- Left half of a wheelchair's caster fork.
- Datum: top of the fork's crown, on the swivel axis; x the way the fork leads, y left, z up.
- Swivel stem: a 16 mm spigot goes down through the crown at the datum; its 32 mm collar sits on top.
- The right half meets this one on the plane y = 0.
- Wheel: 228 mm diameter, 62 mm wide, on an M10 axle at x −45, z −130. The hub's spacer ends at y 44 and is clamped there.
- The caster carries 1,000 N over door sills, half of it on this side.
- The workshop's press brake cannot close a deep, narrow U.
- Used indoors and on dry paving; 20 a year.

A complete fork would be a U too deep for the brake, so each half is an L with one bend, joined at the middle by welding. It is laser-cut from 5 mm S355 and folded with a 14 mm inside radius.

The leg's inner face lies at y 44, against the hub's spacer, which leaves 13 mm beside the tyre. The crown's underside clears the top of the tyre by 11 mm.

The crown is the weak place. Half the load, 500 N, acts 30 mm outside the stem's collar: 15 N m on a 60 × 5 mm section, or 61 MPa. The 45 mm trail adds 47 MPa of twist, about 100 MPa together. Below the crown the leg sweeps back to the axle and narrows, keeping about 16 mm from the axle's centre to the edge.

The stem's 16.2 mm hole is centred on the joint, so this blade has half of it. The spigot then lines up both halves for welding.

The model, in build123d:

```python
"""Left fork blade."""

from functools import cache
from math import acos, sin, tan
from build123d import *

ORIGIN = (0, 0)
CLEAR = {3: 3.4, 4: 4.5, 5: 5.5, 6: 6.6, 8: 9, 10: 10.5}
CASTER_R = 114
TRAIL = 45
FORK_T, FORK_GAP, FORK_TOP, FORK_HALF, FORK_R = 5, 88, 244, 30, 14
STEM_SPIGOT = 16


def outline(points, plane=Plane.XY):
    """A closed sketch through corners (x, y); a third number rounds the corner, or chamfers it if negative."""
    cuts = []
    for before, corner, after in zip(points[-1:] + points[:-1], points, points[1:] + points[:1]):
        at, size = Vector(corner[:2]), corner[2] if len(corner) > 2 else 0
        a, b = (Vector(before[:2]) - at).normalized(), (Vector(after[:2]) - at).normalized()
        half = acos(max(-1, min(1, a.dot(b)))) / 2
        back = size / tan(half) if size > 0 else -size
        cuts.append((at + a * back, at + (a + b).normalized() * (size / sin(half) - size) if size > 0 else None, at + b * back))
    with BuildSketch(plane) as sketch:
        with BuildLine():
            for (start, middle, end), following in zip(cuts, cuts[1:] + cuts[:1]):
                if middle is not None:
                    ThreePointArc(start, middle, end)
                elif (end - start).length > 1e-6:
                    Line(start, end)
                if (following[0] - end).length > 1e-6:
                    Line(end, following[0])
        make_face()
    return sketch.sketch


def pierce(spots, d, plane=Plane.XY):
    """Holes right through, square to the plane."""
    with Locations(*[plane.location * Pos(*spot) for spot in spots]):
        Cylinder(d / 2, 1000, mode=Mode.SUBTRACT)


def angle_section(leg, foot, t, r, plane):
    """Bent sheet: the outer corner at the origin, the leg along -y and the foot along -x."""
    return outline([(0, -leg), (0, 0, r + t), (-foot, 0), (-foot, -t), (-t, -t, r), (-t, -leg)], plane)


@cache
def make_right_fork_blade():
    """Its origin is the top of the crown. The fork is welded from two blades, as the brake can't close so deep a U"""
    axle = (-TRAIL, CASTER_R - FORK_TOP)
    with BuildPart() as piece:
        extrude(angle_section(160, FORK_GAP / 2 + FORK_T, FORK_T, FORK_R, Plane((0, -FORK_GAP / 2 - FORK_T, 0), x_dir=(0, -1, 0), z_dir=(-1, 0, 0))),
                100, both=True)
        extrude(outline([(FORK_HALF, 0), (-FORK_HALF, 0), (-FORK_HALF, -50, 40), (axle[0] - 21, axle[1] - 6, 14), (axle[0] + 6, axle[1] - 22, 14),
                         (FORK_HALF, -62, 50)], Plane.XZ), FORK_GAP, both=True, mode=Mode.INTERSECT)
        pierce([axle], CLEAR[10], Plane.XZ)
        pierce([ORIGIN], STEM_SPIGOT + 0.2)
    return piece.part


piece = make_right_fork_blade()
plane = Plane.XZ

with BuildPart() as other:
    add(piece)
    mirror(about=plane, mode=Mode.REPLACE)

result = other.part
```
